A welding head hangs from this plate, which must turn on its pivot to aim the torch and then hold 9 N m, from a snagged 5 kg torch over a tank floor. Taking the pivot axis as datum, the pivot is a laminate bush 16 mm in diameter and 11.5 mm long with a flange at its outer end, and the head's bracket bears on the plate's outer face from 27.3 to 55.3 mm down the track, with M5 threads 42.8 mm down, 6.5 mm below and 19.5 mm above the axis, and a key 8.9 mm wide and 3.3 mm high centred 31.8 mm down. It is adjusted with a hex key amid spatter, and 200 are made a year.

The bush gives 11.5 mm of length, so the plate is 11 mm thick and the flange can keep it on. Bore, slit and keyway are all straight cuts in a flat plate, so it is milled from 6061 and anodised.

To aim and then hold, the bore is split by a 1.5 mm slit and drawn shut by an M6 screw 15 mm from the axis. At a modest 5 kN and a friction of 0.15, the grip is 0.15 × 5,000 × 0.016 = 12 N m against 9. The split side also levers about the 8 mm wall behind the bore, whose middle is 12 mm from the axis. That adds to the grip, and presses the laminate with up to 5,000 × (15 + 12) / 12 = 11,250 N. The pressure is then 11,250 / (16 × 11) = 64 MPa, and the laminate crushes only at about 150.

A keyway 9 mm wide and 3.5 mm deep takes the bracket's key. It carries weight along the track and keeps the head square, so the two M5 screws only clamp. Their heads are sunk 5.5 mm. The plate is taller on the bracket's side, to back its face around the upper screw.

CAD program (FreeCAD, mm):

```python
"""Head plate. Origin on the pivot's axis, on the inner face; y runs up the track, and z is the height."""

from math import radians, tan
import FreeCAD as App
import Part
from FreeCAD import Vector

RIGHT = Vector(1, 0, 0)
AHEAD = Vector(0, 1, 0)
PITCH = {3: 0.5, 4: 0.7, 5: 0.8, 6: 1, 8: 1.25, 10: 1.5}  # ISO 261, coarse
TAP_DRILL = {3: 2.5, 4: 3.3, 5: 4.2, 6: 5, 8: 6.8}
CLEARANCE = {3: 3.4, 4: 4.5, 5: 5.5, 6: 6.6, 8: 9, 10: 10.5}  # ISO 273
COUNTERBORE = {3: 6, 4: 7.5, 5: 9, 8: 14}
LEAD_IN = 0.3
HEIGHT_Y = 107.3
HEIGHT_Z = 139
HEIGHT_SET = -4.5
BUSH_D = 16
SLIT = 1.5
HEAD_Z = HEIGHT_Z + HEIGHT_SET
HEAD_T, HEAD_R, CLAMP_SCREW = 11, 16, 15
HEAD_EAR, HEAD_STEP_Y, HEAD_TOP = 22, 85, 168
KEY_Y, KEY_T = (71, 80), 3.5
BRACKET_Y = 52
BRACKET_SCREW_Y = 64.5
BRACKET_SCREWS_Z = (128, 154)


def both(size):
    return -size, size


def block(xs, ys, zs):
    return Part.makeBox(xs[1] - xs[0], ys[1] - ys[0], zs[1] - zs[0], Vector(xs[0], ys[0], zs[0]))


def fillet(shape, middle, radius):
    """Rounds the edge whose middle is given."""
    edges = [e for e in shape.Edges if (e.CenterOfMass - middle).Length < 0.1]
    return shape.makeFillet(radius, edges)


def point_of(d):
    """Length of a carbide drill's point."""
    return d / 2 * tan(radians(20))


def hole(shape, way, points, d, depth, pointed=False):
    for point in points:
        tool = Part.makeCylinder(d / 2, depth, point, way * -1)
        if pointed:
            tool = tool.fuse(Part.makeCone(d / 2, 0, point_of(d), point - way * depth, way * -1))
        shape = shape.cut(tool)
    return shape


def seat(shape, way, points, d, depth):
    """A bore that fits, with its lead-in."""
    for point in points:
        lead_in = Part.makeCone(d / 2 + LEAD_IN, d / 2, LEAD_IN, point, way * -1)
        bore = Part.makeCylinder(d / 2, depth - LEAD_IN, point - way * LEAD_IN, way * -1)
        shape = shape.cut(lead_in.fuse(bore))
    return shape


def thread_depths(size, reach):
    """Depth of tap and drill for a screw that goes in by reach."""
    run_out = round(1.6 * PITCH[size] + 0.04, 1)
    return reach + run_out, reach + 2 * run_out


def tapped(shape, way, points, size, reach):
    thread, drilled = thread_depths(size, reach)
    shape = hole(shape, way, points, size, thread)
    return hole(shape, way, points, TAP_DRILL[size], drilled, pointed=True)


def counterbored(shape, way, points, size, depth, sunk):
    shape = hole(shape, way, points, CLEARANCE[size], depth)
    return hole(shape, way, points, COUNTERBORE[size], sunk)


foot, step, top = BRACKET_Y - HEIGHT_Y, HEAD_STEP_Y - HEIGHT_Y, HEAD_TOP - HEAD_Z
part = block((-HEAD_T, 0), (foot, HEAD_R), (-HEAD_R, HEAD_EAR))
part = fillet(part, Vector(-HEAD_T / 2, HEAD_R, -HEAD_R), HEAD_R - 2)
part = part.fuse(block((-HEAD_T, 0), (foot, step), (0, top))).removeSplitter()
part = fillet(part, Vector(-HEAD_T / 2, step, HEAD_EAR), 3.2)
part = part.cut(block((-HEAD_T, KEY_T - HEAD_T), [y - HEIGHT_Y for y in KEY_Y], (-HEAD_R, top)))
part = seat(part, RIGHT, [Vector(0, 0, 0)], BUSH_D, HEAD_T)
part = part.cut(block((-HEAD_T, 0), both(SLIT / 2), (0, HEAD_EAR)))
mouth = Vector(-HEAD_T / 2, HEAD_R, CLAMP_SCREW)
part = tapped(part, AHEAD, [mouth], 6, 25)
part = hole(part, AHEAD, [mouth], CLEARANCE[6], HEAD_R)
bracket_screws = [Vector(0, BRACKET_SCREW_Y - HEIGHT_Y, z - HEAD_Z) for z in BRACKET_SCREWS_Z]
part = counterbored(part, RIGHT, bracket_screws, 5, HEAD_T, 5.5)

result = part.removeSplitter()
Part.show(result)
```
